Dust must be kept out of the 18 mm slot in the top of a linear axis while a carriage runs along it at up to 1.2 m/s. The cover lies at height 44.6 mm in a bed 26.6 mm wide and 0.4 deep, and is held down by two magnetic tapes, 2.5 mm wide, at 11.5 mm either side of the middle. Its ends are clamped, 7.5 and 1119 mm from the end of the axis. The carriage, drawn at 226 mm, lifts it by 7 mm over guides with a 60 mm radius at the crest and 50 mm in the hollows at each side. The wave travels along with the carriage for 5000 km; 4000 are needed a year.

The tapes have to hold it and the carriage bends it on every pass, so it must be magnetic, springy and thin. Cold-rolled 301 spring steel is all three, and does not rust.

At 0.1 mm, the tightest bend gives 195,000 × 0.1 / (2 × 50) = 195 MPa. I allow 240, because a free strip does not follow its guides exactly. Twice the thickness would double the stress for no gain.

A width of 26 mm covers both tapes and leaves 0.3 mm each side in the bed. The wave takes up 77 mm of the axis and 1.7 mm of extra strip, so the cut length is 1113.2 mm.

It is cropped from precision-slit coil with dressed edges. A raw slit edge would start cracks in bending and scrape the guides. It has no holes, since the clamps grip it flat.

CAD program (CadQuery, mm):

```python
"""Cover strip. Flat when free. It is drawn with the elastic bow that the slide gives it where it stands."""

import math
import cadquery as cq

STROKE = 1000
LENGTH = STROKE + 165
CAP_T, HOUSING_L = 7, 52
HOUSING_Y = LENGTH - HOUSING_L
SLIDE_Y = 226  # where the slide stands along the stroke
STRIP_Z = 44.6
STRIP_SLOT_DEPTH = 6.5
STRIP_W, STRIP_T = 26, 0.1  # the bow bends it to 240 MPa at most
STRIP_Y0, STRIP_Y1 = CAP_T + 0.5, HOUSING_Y + STRIP_SLOT_DEPTH - 0.5
BOW_RISE, CREST_R, HOLLOW_R = 7, 60, 50  # its way through the carriage: over the guides at the crest and under those in the hollows
BOW_ANGLE = math.acos(1 - BOW_RISE / (CREST_R + HOLLOW_R + STRIP_T))
BOW_RUN = (CREST_R + HOLLOW_R + STRIP_T) * math.sin(BOW_ANGLE)


def crest_end(side, lift):
    """Where the crest meets the hollow on one side (-1 or 1) of the slide."""
    radius = CREST_R + lift
    return (
        SLIDE_Y + side * radius * math.sin(BOW_ANGLE),
        STRIP_Z + lift + BOW_RISE - radius * (1 - math.cos(BOW_ANGLE)),
    )


strip = (
    cq.Workplane("YZ")
    .moveTo(STRIP_Y0, STRIP_Z)
    .lineTo(SLIDE_Y - BOW_RUN, STRIP_Z)
    .tangentArcPoint(crest_end(-1, 0), relative=False)
    .tangentArcPoint(crest_end(1, 0), relative=False)
    .tangentArcPoint((SLIDE_Y + BOW_RUN, STRIP_Z), relative=False)
    .lineTo(STRIP_Y1, STRIP_Z)
    .lineTo(STRIP_Y1, STRIP_Z + STRIP_T)
    .lineTo(SLIDE_Y + BOW_RUN, STRIP_Z + STRIP_T)
    .tangentArcPoint(crest_end(1, STRIP_T), relative=False)
    .tangentArcPoint(crest_end(-1, STRIP_T), relative=False)
    .tangentArcPoint((SLIDE_Y - BOW_RUN, STRIP_Z + STRIP_T), relative=False)
    .lineTo(STRIP_Y0, STRIP_Z + STRIP_T)
    .close()
    .extrude(STRIP_W / 2, both=True)
)

result = strip
```
